The neutral current of a 400 V supply, up to 1,083 A, comes down through this conductor from a transformer bushing to the neutral bar. From the bar's upright front face and mid-height, the bushing's level pad, 76 square, is centred 115 in front with its top at 1,145 and has four 14.25 holes at 44.45; the bar is 50 high with two 13.5 holes 44.45 apart, and an earthing link ends 47 to one side of their centre. A control wire also needs an M6 screw point close to the pad, and 200 conductors are made a year.

One copper bar, bent once, lies on top of the pad and runs down the front of the neutral bar, so there is no joint between the two ends. Its outside legs are 155 and 1,180, and its foot ends level with the bar's lower edge.

I make it 80 × 10. That covers the 76 pad and stays 7 clear of the earthing link. In the plain section it carries 1,083/800 = 1.4 A/mm²; across a pair of pad holes, (80 − 28.5) × 10 = 515 mm², it is 2.1.

The inside bend radius is 10, equal to the thickness. An M6 thread, cut straight into the 10 thick bar between pad and bend, takes the control wire. The holes repeat those of the pad and the bar. The bar is tinned for its bolted joints.

The model, in build123d:

```python
"""Neutral dropper.

x = 0 is the middle of its width, y runs to the rear and z up. The neutral bar's front face is y = 845, and its mid-height z = 330.
"""

from build123d import *

CLEAR = {5: 5.5, 6: 6.6, 8: 9, 10: 11, 12: 13.5, 16: 17.5}  # clearance holes
EARTH_Z = 330
BAR_W = 50
BAR_T = 10
LV_Y = (450, 590, 730)
NEUTRAL_Z = 1470
NEMA = 44.45
NEMA_HOLE = 14.25
LINK_W = 80
NEUTRAL_Y = 845
NEUTRAL_FEED_Y = 800
CUT = Mode.SUBTRACT
THROUGH = (-4000, 4000)
XY, XZ, YZ = Plane.XY, Plane.XZ, Plane.YZ
CENTRE = [(0, 0)]


def about(size, middle=0):
    return middle - size / 2, middle + size / 2


def grid(xs, ys):
    return [(x, y) for x in xs for y in ys]


def raise_sketch(sketch, span, plane, mode):
    extrude(plane.offset(min(span)) * sketch, abs(span[1] - span[0]), dir=plane.z_dir, mode=mode)


def rounds(d, span, at=CENTRE, plane=XY, mode=Mode.ADD):
    with BuildSketch() as circles:
        with Locations(*at):
            Circle(d / 2)
    raise_sketch(circles.sketch, span, plane, mode)


def holes(d, at=CENTRE, span=THROUGH, plane=XY):
    rounds(d, span, at, plane, CUT)


def prism(points, span, plane=XY, mode=Mode.ADD):
    """A polygon, extruded; a third number in a point is that corner's radius."""
    with BuildSketch() as outline:
        Polygon(*[p[:2] for p in points], align=None)
        for x, y, r in (p for p in points if len(p) == 3):
            fillet(outline.vertices().sort_by_distance((x, y, 0))[0], r)
    raise_sketch(outline.sketch, span, plane, mode)


def folded(path, t, span, plane=XY, r=None):
    """Bent sheet or bar. The path is one face, corner to corner; the metal lies to its left; r, or a corner's third number, is the inside radius."""
    radii, path = [p[2] if len(p) == 3 else r or t for p in path], [Vector(p[:2]) for p in path]
    ways = [(b - a).normalized() for a, b in zip(path, path[1:])]
    face, back = [], []
    for p, r, come, go in zip(path, radii, ways[:1] + ways, ways + ways[-1:]):
        q = p + Vector(0, 0, 1).cross(come + go) * (t / (1 + come.dot(go)))
        turn = come.cross(go).Z
        face.append((p.X, p.Y, r + t * (turn > 0)) if turn else (p.X, p.Y))
        back.append((q.X, q.Y, r + t * (turn < 0)) if turn else (q.X, q.Y))
    prism(face + back[::-1], span, plane)


top = NEUTRAL_Z + 1.5 * BAR_T
with BuildPart() as bar:
    folded([(NEUTRAL_Y, EARTH_Z - BAR_W / 2), (NEUTRAL_Y, top), (LV_Y[2] - LINK_W / 2, top)], BAR_T, about(LINK_W), YZ)
    holes(NEMA_HOLE, grid(about(NEMA), about(NEMA, LV_Y[2])))
    holes(6, [(0, NEUTRAL_FEED_Y)])
    holes(CLEAR[12], grid(about(NEMA), [EARTH_Z]), plane=XZ)

result = bar.part
```
